A belt pulley runs in an aluminium housing that is open at the back, so that the belt can be changed. Please close that opening, for 300 units a year. It keeps fingers and dirt out and carries no working load, but rental staff will take it off and put it back many times.

From the middle of the housing's rear face: the opening is 40 mm wide and 54 high. The flat face around it is 72 wide and 66 high, with rounded edges above and below. M3 threads, 8 mm deep, are at (±28, ±24). The pulley's flanges come no nearer than 15 mm to the face. Screw heads shouldn't catch on anything, as the module is carried by hand.

A flat sheet is enough, since nothing loads it and the pulley is 15 mm away. I make it exactly the size of the flat face, 72 × 66 mm, so no edge stands out over the housing's rounds. It overlaps the opening by 16 mm at the sides and 6 mm above and below.

The thickness comes from the screws. Countersunk M3 heads lie flush and take up 1.7 mm; in a 3 mm sheet, 1.3 mm of full hole stays below them. A 1.5 mm sheet would be cut through to a knife edge and let the heads stand proud.

It is laser-cut from 5052, countersunk in a jig and anodised black. The part is the same turned half round, so it can't go on the wrong way up.

The part in FreeCAD (millimetres):

```python
"""Housing cover."""

import FreeCAD as App
import Part
from FreeCAD import Vector

CLEAR = {3: 3.4, 4: 4.5, 5: 5.5, 6: 6.6}
SUNK_HEAD = {3: (6.72, 2), 4: (8.96, 2.5)}  # ISO 10642: head, key
HOUSING_W = 72
HOUSING_H = 72
HOUSING_R = 3
COVER_T = 3
COVER_H = HOUSING_H - 2 * HOUSING_R
COVER_SCREWS = [(s * 28, t * 24) for s in (-1, 1) for t in (-1, 1)]

cover = Part.makeBox(HOUSING_W, COVER_H, COVER_T, Vector(-HOUSING_W / 2, -COVER_H / 2, 0))
head_r = SUNK_HEAD[3][0] / 2
for x, y in COVER_SCREWS:
    hole = Part.makeCylinder(CLEAR[3] / 2, COVER_T + 2, Vector(x, y, -1))
    # 90 degree countersink: as deep as its radius
    sink = Part.makeCone(0, head_r, head_r, Vector(x, y, COVER_T - head_r))
    cover = cover.cut(hole).cut(sink)

result = cover
Part.show(result)
```
